- Job: the body of an ornamental birdcage clock. It houses the movement and carries cage, floor and feet. Its sides are on show and need floral ornament in an antique style.
- Datum: table level at the centre; x is width, y depth, z up.
- Feet: four M2.5 studs, 3.5 long, at (±39, ±25.5), seating at z = 14.
- Bottom cover: 82.2 x 59.2 x 0.8 with 12 mm corner cuts, flush at z = 14; M2x4 screws at (±22, ±27.3).
- Cage frame: 0.8 thick, opening 82 x 58 with 11 mm corner cuts, seated at z = 43.2; M1.6x4 screws at (±34.6, ±28.1).
- Floor: 74 x 52.4 x 1 with 8 mm corner cuts, seated at z = 44.6; M2x4 screws at (±31.5, ±19.5). The movement hangs from it and is lowered in from above: x from -32.8 to 32, y ±22, with 7 mm corner cuts, down to z = 15; only its small controls go on down through the cover.
- Load: 30 N upward, shared by the cage screws.
- Room: 110 x 85. Dry rooms. 1,500 a year.

Ornament on all sides, a deep room and screw seats at four levels suit one casting. At 1,500 a year I choose investment casting in brass, with the flanks of the leaves sloped at 44° so that they leave the wax die.

The room is open below and never widens on the way up, so its core draws downward. The walls are 2 mm thick on the long and short sides. At the cut corners they grow to 3.9 mm, and the foot and cage threads go there.

At the top the opening shrinks to 67 x 46. The movement still passes, with 0.7 mm beside its widest point, and the shelf left in each corner is 3.1 mm thick, enough for the floor screws' 3 mm of thread. A raised ledge, 80.4 x 56.8 at its foot, locates the cage frame. The gap is 0.8 mm at the ends, 0.6 mm at front and rear and 0.57 mm square to the cut corners, but the fillet at the ledge's foot reaches 0.26 mm into it. So the frame can shift about 0.3 mm to front or rear before it rides up, and 0.4 mm endways, where the cut corners meet the fillet first: (0.57 - 0.26) x √2 = 0.44 mm.

The plinth measures 97 x 74. After casting, the underside is faced, the holes are drilled and tapped, and a tinted lacquer goes on.

CAD program (build123d, mm):

```python
"""Base."""

from functools import cache
from math import atan2, cos, degrees, dist, radians, sin, tan
from build123d import *

coarse = {1.6: 0.35, 2: 0.4, 2.5: 0.45, 3: 0.5, 4: 0.7}  # pitches of ISO threads
foot_h = 14
foot_at = (39, 25.5)
foot_thread = 2.5
foot_stud = 3.5
plinth = (48.5, 37, 15.5)
plinth_top = 16
plinth_slope = (46.2, 34.7, 12.7)
slope_top = 17.1
border_step_z = 17.5
border_low = (45.6, 34.1, 11.8)
border_z = 17.7
border_high = (44, 32.5, 10.8)
border_top = 22
wall = (43.5, 32, 10.5)
cornice = (45.3, 33.5, 12.1)
cornice_z = 41.5
deck_z = 43.2
ledge_low = (40.2, 28.4, 10.4)
ledge_high = (39.2, 27.4, 9.8)
ledge_z = 44.6
base_room = (41.5, 30, 12)
base_mouth = (33.5, 23, 8.5)
spray_z = 30
arch_pitch = 10.5
relief_slope = 44  # of the flanks of the leaves, so that they leave the wax die
cover_t = 0.8
cover_screw_at = (22, 27.3)
floor_screw_at = (31.5, 19.5)
cage_screw_at = (34.6, 28.1)  # a straight driver reaches these between the bars, leaning 12 degrees


def polar(radius, angle, centre=(0, 0)):
    return (centre[0] + radius * cos(radians(angle)), centre[1] + radius * sin(radians(angle)))


def bearing(a, b):
    return degrees(atan2(b[1] - a[1], b[0] - a[0]))


def four(at):
    """A place and its mirror images in the other three quarters."""
    return [(sx * at[0], sy * at[1]) for sy in (-1, 1) for sx in (-1, 1)]


def octagon_points(outline):
    x, y, cut = outline
    return [(x - cut, -y), (x, cut - y), (x, y - cut), (x - cut, y), (cut - x, y), (-x, y - cut), (-x, cut - y), (cut - x, -y)]


def octagon(outline, z=0):
    return Face(Wire.make_polygon([(x, y, z) for x, y in octagon_points(outline)]))


def figure(points, plane=Plane.XY):
    """A closed outline through corners (x, y); a corner (x, y, r) is reached along an arc, clockwise if r is positive."""
    with BuildSketch(plane) as outline:
        with BuildLine():
            for a, b in zip(points, points[1:] + points[:1]):
                if len(b) == 3:
                    RadiusArc(a[:2], b[:2], b[2])
                else:
                    Line(a[:2], b)
        make_face()
    return outline.sketch


def half_section(profile, inside=None):
    """Of a turned piece: its outside as corners (radius, z) from the bottom up, closed by its inside from the top down, or by the axis."""
    return figure(profile + (inside or [(0, z) for r, z, *_ in (profile[-1], profile[0]) if r]), Plane.XZ)


def laid(solid, start, end):
    """A leaf or petal, drawn along x about its middle, laid from start to end."""
    return solid.moved(Location(((start[0] + end[0]) / 2, (start[1] + end[1]) / 2), bearing(start, end)))


def blade(start, end, width):
    """A leaf of the relief, with a rib along it."""
    radius = (dist(start, end) ** 2 + width**2) / (4 * width)
    slope = tan(radians(relief_slope))
    flank = Solid.make_cone(radius + 0.1, radius - 0.6 * width, (0.6 * width + 0.1) * slope)
    left, right = (flank.moved(Pos(0, side * (radius - width / 2), -0.1 * slope)) for side in (-1, 1))
    return laid(left & right, start, end)


def petal(start, end, width):
    """A rounded petal that lies half sunk in the XY plane."""
    half = dist(start, end) / 2
    rim = Wire.make_polygon([(x * half, 0, -y * width / 2) for x, y in ((-1, 0), (-1, 0.35), (0.1, 1), (0.65, 0.9), (1, 0.35), (1, 0))])
    return laid(Solid.revolve(Face(rim), 360, Axis.X).moved(Pos(0, 0, -0.08 * width)), start, end)


def blossom(at, radius, petals, width, heart):
    """A ring of petals round a boss."""
    boss = Solid.make_sphere(1.3 * heart).moved(Location((*at, -0.35 * heart), (0, 90, 0)))
    return [boss] + [petal(polar(heart / 3, 90 + 360 * k / petals, at), polar(radius, 90 + 360 * k / petals, at), width) for k in range(petals)]


def both_sides(leaves):
    return [blade((s * a[0], a[1]), (s * b[0], b[1]), width) for a, b, width in leaves for s in (-1, 1)]


def relief(solids):
    """What stands of these solids above the wall, with a root of 0.05 in it."""
    with BuildPart() as ornament:
        add(solids)
        split(bisect_by=Plane.XY.offset(-0.05))
    return ornament.part


@cache
def spray():
    """The floral spray of the long walls."""
    leaves = [((0.6, 4.2), (5.6, 7), 2.3), ((1.9, 3.6), (5.3, 5.4), 1.7), ((1, -3.6), (3.2, -6.3), 2.3), ((2.9, -2.9), (5.8, -4.7), 2),
              ((4.2, 1.2), (9.6, 3.3), 2), ((4.4, 0.2), (9.3, 0.7), 1.8), ((4.1, -0.9), (9.2, -2), 2.2), ((4.2, -2), (7.6, -3.3), 1.4),
              ((13.8, 1.1), (18.8, 2.8), 2), ((13.9, 0.1), (18.2, 0.3), 1.4), ((14, -0.7), (19.8, -2.4), 2.3), ((18.3, 2.2), (20.2, 4.3), 1.9), ((22, 0.8), (25.6, 0.7), 0.9)]
    buds = [((23.3, 1.6), (25.5, 3.3), 1.8), ((25.2, 0.7), (27.8, 0.4), 1.8), ((23.2, -0.1), (25.5, -1.4), 1.5)]
    flowers = blossom((0, 0), 5, 8, 2.2, 1.6)
    for side in (-1, 1):
        flowers += [petal((side * a[0], a[1]), (side * b[0], b[1]), width) for a, b, width in buds]
        flowers += blossom((side * 11.7, 0.8), 2.9, 6, 1.6, 1) + blossom((side * 20.4, 0.7), 2.3, 5, 1.4, 0.8)
    return relief(flowers + both_sides(leaves))


@cache
def foliage():
    """The panel of a cut corner: a rosette between acanthus leaves."""
    leaves = [((0.7, 3.6), (2.6, 8.9), 1.8), ((1.9, 3.4), (6.3, 8.8), 2.3), ((3.4, 3.1), (6.7, 5.5), 1.8), ((2.9, 1.5), (6.8, 2.5), 1.9),
              ((2.8, 0.2), (6.7, -1.1), 1.9), ((2.3, -1), (6.6, -4.6), 2), ((3.5, -3.9), (6.6, -8.9), 2.3), ((1.3, -1.8), (3.7, -7), 1.9), ((1.2, -5.3), (2.9, -9.1), 1.7)]
    stems = [blade((0, 3.9), (0, 9.2), 1.6), blade((0, -1.4), (0, -8), 1.8)]
    return relief(blossom((0, 1.2), 3.3, 6, 1.8, 1.2) + stems + both_sides(leaves))


@cache
def border_arch():
    """One leaf of the border: two arches over a drop."""
    with BuildPart() as arches:
        for radius in (2, 3.5):
            with BuildSketch(Plane.XZ):
                Polygon((radius - 0.7, -0.1), (radius + 0.7, -0.1), (radius, 0.4), align=None)
            revolve(axis=Axis.Z, revolution_arc=180)
    return relief(arches.solids() + [blade((0, -0.3), (0, 1.4), 1)])


@cache
def border_dart(sides=(-1, 1)):
    """The shoot between two leaves of the border; at a corner it branches to one side only."""
    return relief([blade((0, 0.1), (0, 4.3), 0.9)] + [blade((side * 0.8, 1.3), (side * 2.3, 4.3), 0.9) for side in sides])


def wall_planes(low, high, z_low, z_high):
    """The eight faces between two outlines, as (plane at the middle of the lower edge, length of that edge); the front is the last."""
    below, above, planes = octagon_points(low), octagon_points(high), []
    for k in range(8):
        a, b = Vector(*below[k], z_low), Vector(*below[(k + 1) % 8], z_low)
        normal = (b - a).cross(Vector(*above[k], z_high) - a)
        planes.append((Plane((a + b) / 2, b - a, normal), (b - a).length))
    return planes


@cache
def base_ornaments(side):
    """The reliefs on one of the eight walls, in place."""
    # The rear is as the front, and the short sides have only the border
    upright, _ = wall_planes(wall, wall, border_top, cornice_z)[side]
    sloped, length = wall_planes(border_low, border_high, border_z, border_top)[side]
    count = int(length // arch_pitch)
    places = [(k - (count - 1) / 2) * arch_pitch for k in range(count)]
    darts = [x + arch_pitch / 2 for x in places[:-1]] if count > 1 else [-arch_pitch / 2, arch_pitch / 2]
    parts = [border_arch().moved(sloped.location * Pos(x, 0.35)) for x in places] + [border_dart().moved(sloped.location * Pos(x, 0.1)) for x in darts]
    if count > 1:
        parts += [border_dart((-end,)).moved(sloped.location * Pos(end * count * arch_pitch / 2, 0.1)) for end in (-1, 1)]
    if side % 2 == 0:
        parts.append(foliage().moved(upright.location * Pos(0, (cornice_z - border_top) / 2)))
    elif side % 4 == 3:
        parts.append(spray().moved(upright.location * Pos(0, spray_z - border_top)))
        parts += [border_dart(()).moved(sloped.location * Pos(end * (length / 2 - 1.1), 0.1)) for end in (-1, 1)]
    return [solid for part in parts for solid in part.solids()]


@cache
def base_outside():
    """Plinth, border, wall, cornice and ledge, solid and plain."""
    with BuildPart() as block:
        steps = [(plinth, foot_h), (plinth, plinth_top), (plinth_slope, slope_top), (plinth_slope, border_step_z), (border_low, border_z), (border_high, border_top)]
        loft([octagon(*step) for step in steps], ruled=True)
        extrude(octagon(wall, border_top), cornice_z - border_top, dir=(0, 0, 1))
        extrude(octagon(cornice, cornice_z), deck_z - cornice_z, dir=(0, 0, 1))
        loft([octagon(ledge_low, deck_z), octagon(ledge_high, ledge_z)], ruled=True)
        for z in (cornice_z, deck_z):
            shelf = block.faces().filter_by(Plane.XY).sort_by(lambda face: abs(face.center().Z - z))[0]
            fillet(shelf.inner_wires()[0].edges(), 0.5)
    return block.part


@cache
def base_hollow():
    """The room for the movement, with four bosses for the cover."""
    with BuildPart() as room:
        extrude(octagon(base_room, foot_h), cover_t, dir=(0, 0, 1))
        with BuildSketch(Plane.XY.offset(foot_h + cover_t)) as plan:
            add(octagon(base_room))
            with Locations(*four((cover_screw_at[0], base_room[1]))):
                SlotCenterToCenter(2 * (base_room[1] - cover_screw_at[1]), 4.6, rotation=90, mode=Mode.SUBTRACT)
            fillet([v for v in plan.vertices() if abs(abs(v.Y) - cover_screw_at[1]) > 0.1], 1)
        extrude(amount=cornice_z - foot_h - cover_t)
        fillet(room.edges().group_by(Axis.Z)[-1], 0.8)
        extrude(octagon(base_mouth, cornice_z), ledge_z - cornice_z, dir=(0, 0, 1))
    return room.part


base_holes = [(four(foot_at), foot_h, 1, foot_thread, foot_stud + 0.7), (four(cover_screw_at), foot_h + cover_t, 1, 2, 4.2), (four(cage_screw_at), deck_z, -1, 1.6, 4), (four(floor_screw_at), ledge_z, -1, 2, 4.5)]


def tapped_hole(thread, depth):
    """From z = 0 down: the thread, and the drill's run-out and point."""
    pitch = coarse[thread]
    core, floor_at = (thread - pitch) / 2, -depth - 1.6 * pitch
    with BuildPart() as hole:
        revolve(half_section([(0, floor_at - 0.6 * core), (core, floor_at), (core, -depth), (thread / 2, -depth), (thread / 2, 0)]), Axis.Z)
    return hole.part


with BuildPart() as base:
    add(base_outside())
    add(base_hollow(), mode=Mode.SUBTRACT)
    for places, z, way, thread, depth in base_holes:
        with Locations(*[Location((*at, z), (180 * (way > 0), 0, 0)) for at in places]):
            add(tapped_hole(thread, depth), mode=Mode.SUBTRACT)
    add([solid for side in range(8) for solid in base_ornaments(side)], clean=False)

result = base.part
```
